Two 9 mm motor cables leave a swivelling wheel unit and turn back in a loop. The loop needs a level surface to roll on while the unit turns ±100°. The wheels also throw spray at an electronic drive next to it.

Datum: the swivel axis, 70 mm above the chassis floor; +y points to the drive.

- Ribs at x = ±180 and y = −185; the drive starts at y = 245. The ribs are welded to the floor and to each other: allow 7 mm there.
- The cables come up on a turning flange of 113 mm radius, whose top is level with the datum. It also rocks a little.
- Two welded ledges reach in from the side ribs to x = ±160, between y = ±35, through this level. Allow 7 mm for their welds.
- Four M5 spacers end at the datum, at (±160, −160) and (±160, 180).
- Cable clips need M4 threads at (−60, 167) and (−60, 183).

The only load is the cables. 400 a year.

Two light cables need little strength, so 1.5 mm aluminium sheet is enough, and it doesn't rust in the spray. It is laser-cut and folded once.

The sheet is 356 mm wide, 2 mm clear of each side rib. Its round hole has a radius of 118 mm, 5 mm outside the flange, which leaves room for rocking and for a slippery edge trim. The loop passes from flange to shelf almost on one level.

Notches 20 mm deep and 84 mm long clear the ledges and their welds. Two small corner nicks help at the end rib.

At y = 205 the sheet folds down into an apron that stops 2 mm above the floor. It screens the drive without a separate piece. Square lower corners would foul the side ribs' floor welds: 2 mm from the rib, a 7 mm weld stands 5 mm high, 3 mm above the apron's edge. So both corners are cut off at 45°, 7 mm along each edge, and clear the welds by 2.8 mm. The sheet is too thin to tap, so the clips' two holes are 5.4 mm for clinch nuts. Four 5.5 mm holes take the spacer screws.

The model, in OpenSCAD:

```openscad
// Cable shelf.

$fn = 96;

BEND_R = 2;
RIB_T = 6;
WELD_LAND = 7;
SPINE_X = 59;
SIDE_RIB_X = 425;
BRIDGE_END = 70;
BAY_WIDTH = SIDE_RIB_X - SPINE_X - RIB_T;
LEDGE = [BRIDGE_END, 20, 20];
CLIP_SCREW = 10;
SHELF_T = 1.5;
SHELF_SPACER = 70;
SHELF_FROM = -182;
SHELF_TO = 205;
SHELF_GAP = 2;
SHELF_HOLE_R = 118;
SHELF_SCREWS = [for (x = [-160, 160], y = [-160, 180]) [x, y]];
SHELF_CLIPS = [[-70, 167], [-70, 183]];
CLINCH_NUT_HOLE = 5.4;  // M4
CLEARANCE = 5.5;  // M5

SHELF_BOTTOM = SHELF_GAP - SHELF_SPACER;
SHELF_HALF = BAY_WIDTH / 2 - SHELF_GAP;
SHELF_NOTCH = [2 * LEDGE[1], LEDGE[0] + 2 * WELD_LAND];
SHELF_CORNER = [WELD_LAND, WELD_LAND];

eps = 0.01;

function arc(centre, r, from, to, steps = 24) =
    [for (i = [0:steps])
        let (a = from + (to - from) * i / steps)
        centre + r * [cos(a), sin(a)]];

// The section of the bent sheet: shelf and apron, as (y, z).
module folded() {
    r = BEND_R + SHELF_T;
    bend = [SHELF_TO - r, SHELF_T - r];
    polygon(concat(
        [[SHELF_TO, SHELF_BOTTOM]],
        arc(bend, r, 0, 90),
        [[SHELF_FROM, SHELF_T], [SHELF_FROM, 0]],
        arc(bend, BEND_R, 90, 0),
        [[SHELF_TO - SHELF_T, SHELF_BOTTOM]]
    ));
}

module drilled(places, d) {
    for (p = places)
        translate([p[0], p[1], -eps])
            cylinder(d = d, h = SHELF_T + 2 * eps);
}

module cutouts() {
    circle(SHELF_HOLE_R, $fn = 360);
    for (x = [-SHELF_HALF, SHELF_HALF]) {
        translate([x, 0])
            square(SHELF_NOTCH, center = true);
        translate([x, SHELF_FROM])
            square(SHELF_CORNER, center = true);
    }
}

module apron_corner() {
    translate([SHELF_HALF, SHELF_TO + eps, SHELF_BOTTOM])
        rotate([90, 0, 0])
            linear_extrude(SHELF_T + 2 * eps)
                polygon([
                    [-WELD_LAND - eps, -eps],
                    [eps, -eps],
                    [eps, WELD_LAND + eps]
                ]);
}

// The cables' loop rolls on it, above the turning wheels and motors; its apron keeps the wheels' spray off the wheel drive.
module cable_shelf() {
    difference() {
        rotate([90, 0, 90])
            linear_extrude(2 * SHELF_HALF, center = true)
                folded();
        translate([0, 0, -eps])
            linear_extrude(SHELF_T + 2 * eps)
                cutouts();
        // the apron's lower corners clear the ribs' floor welds
        for (side = [0, 1])
            mirror([side, 0, 0])
                apron_corner();
        drilled(SHELF_SCREWS, CLEARANCE);
        drilled([for (p = SHELF_CLIPS) p + [CLIP_SCREW, 0]], CLINCH_NUT_HOLE);
    }
}

cable_shelf();
```
